One part per corner, 240 a year, drives two rubber track belts side by side and carries the wheel's axle. Peak torque is 200 N m.

z runs outward from the track arm's face:
- Two bearings, 35 x 62 x 20, at z = 18 to 38 and 48 to 68. Their outer rings turn, and must stay tight when hot.
- Belts 32 mm wide, centred at z = 24 and 60. Pitch is 50 mm, on a cord 3 mm above the inner face. Their lugs are 14 mm wide and round, of radius 10, centred 2 mm above that face. Backing and cleats add 18 mm.
- A clutch, 206 mm across, reaches z = 22; its screw heads, within 200 mm, reach 39.
- The axle's flange at z = 82: six M6 on a 76 mm circle, and a short 62 mm spigot.
- A removable guide ring, z = 78 to 82, 212 mm bore, eight M5 on 233 mm.

Over the cleats it stays below 300 mm, because a bigger tyre carries the robot on flat ground.

The tooth count comes first. Seventeen pitches would measure 301 mm over the cleats. Fifteen would put the lug pockets' floor at a radius of 107 mm, only 4 mm over the clutch. Sixteen fits: the belts run on a radius of 124.5 mm, with 7.5 mm of rim left under the pockets and a 216 mm bore round the clutch.

Sixteen 22 mm pockets run across both lanes in one cut, so both belts' lugs line up. An inner flange and a 6 mm high rib between the lanes, which the pockets cut through, are turned from the same piece; the outer side is left to the screwed ring, so slack belts come off there.

A 10 mm web at the outer end joins rim and hub, which leaves the inside free for the clutch. The guide ring's step thins it to 6 mm where it meets the rim. Six 44 mm windows lighten it. The bearing bores are 0.05 mm under size, because aluminium grows more than steel when hot, and a shoulder between them sets both rings.

I turn it from 6061-T6 bar, then mill windows and pockets and tap the threads.

CAD program (CadQuery, mm):

```python
"""Sprocket. Carries the arm track on its inner half and the main track on its outer half, between its own flange, a rib and the screwed flange.
The track arm's face, z = 0 in the brief, is at z = 144 here."""

from math import radians, tan
import cadquery as cq

PITCH = {3: 0.5, 4: 0.7, 5: 0.8, 6: 1, 8: 1.25, 10: 1.5, 12: 1.75}
LEAD = 0.5  # lead-in chamfer
HOT_TIGHT = 0.05
AXLE_BEARING = (35, 62, 20)
AXLE_BEARING_Z = (162, 192)
SPROCKET_R, SPROCKET_IN, SPROCKET_FLANGE, SPROCKET_OUT, SPROCKET_TEETH, SPROCKET_RIM = 124.5, 147, 222, 226, 16, 133
BELT_W = 32
ARM_LANE = 168
MAIN_LANE = 204
RIB_T = 3
RIB_H = 6
LUG_R = 10
LUG_SUNK = 2
FLANGE_CIRCLE = 233
FLANGE_BORE = 212
STUB_CIRCLE = 76


def revolved(*corners):
    """A round piece from half its section, as (r, z) corners."""
    return cq.Workplane("XZ").polyline(corners).close().revolve(360, (0, 0, 0), (0, 1, 0))


def ring(d, count, z, start=0):
    return cq.Workplane("XY", origin=(0, 0, z)).polarArray(d / 2, start, 360, count)


def drill(places, d, depth):
    return places.circle(d / 2).extrude(-depth)


def tap(places, m, reach):
    """A blind thread for a screw that goes in by reach, with the tap drill's hole and point under it."""
    core, depth = (m - PITCH[m]) / 2, reach + 2 * PITCH[m]
    floor = depth + 2 * PITCH[m]
    tool = revolved((0, 0), (m / 2, 0), (m / 2, -depth), (core, -depth), (core, -floor), (0, -floor - core * tan(radians(31)))).val()
    return places.eachpoint(lambda place: tool.moved(place), True)


race, (first, second), rim, hub, web = (AXLE_BEARING[1] - HOT_TIGHT) / 2, AXLE_BEARING_Z, 108, 47, 216
near, far = ((ARM_LANE + MAIN_LANE + side * RIB_T) / 2 for side in (-1, 1))
lane = ARM_LANE - BELT_W / 2 - 0.5
spigot = FLANGE_BORE / 2 - 0.3
flange = [(SPROCKET_RIM - 1, SPROCKET_IN), (SPROCKET_RIM, SPROCKET_IN + 1), (SPROCKET_RIM, lane), (SPROCKET_R, lane)]
rib = [(SPROCKET_R, near), (SPROCKET_R + RIB_H, near), (SPROCKET_R + RIB_H, far), (SPROCKET_R, far)]
bore = [
    (race + LEAD, SPROCKET_OUT), (race, SPROCKET_OUT - LEAD),
    (race, second), (race - 3, second),
    (race - 3, first + AXLE_BEARING[2]), (race, first + AXLE_BEARING[2]),
    (race, first + LEAD), (race + LEAD, first),
]

result = (
    revolved(
        (rim, SPROCKET_IN), *flange, *rib,
        (SPROCKET_R, SPROCKET_FLANGE), (spigot, SPROCKET_FLANGE),
        (spigot, SPROCKET_OUT - LEAD), (spigot - LEAD, SPROCKET_OUT),
        *bore, (hub, first), (hub, web), (rim, web),
    )
    .cut(drill(ring(2 * (SPROCKET_R + LUG_SUNK), SPROCKET_TEETH, SPROCKET_FLANGE), 2 * LUG_R + 2, SPROCKET_FLANGE - lane))
    .cut(drill(ring(160, 6, SPROCKET_OUT, start=30), 44, SPROCKET_OUT - web))
    .cut(tap(ring(STUB_CIRCLE, 6, SPROCKET_OUT), 6, 12))
    .cut(tap(ring(FLANGE_CIRCLE, SPROCKET_TEETH // 2, SPROCKET_FLANGE, start=180 / SPROCKET_TEETH), 5, 8))
)
```
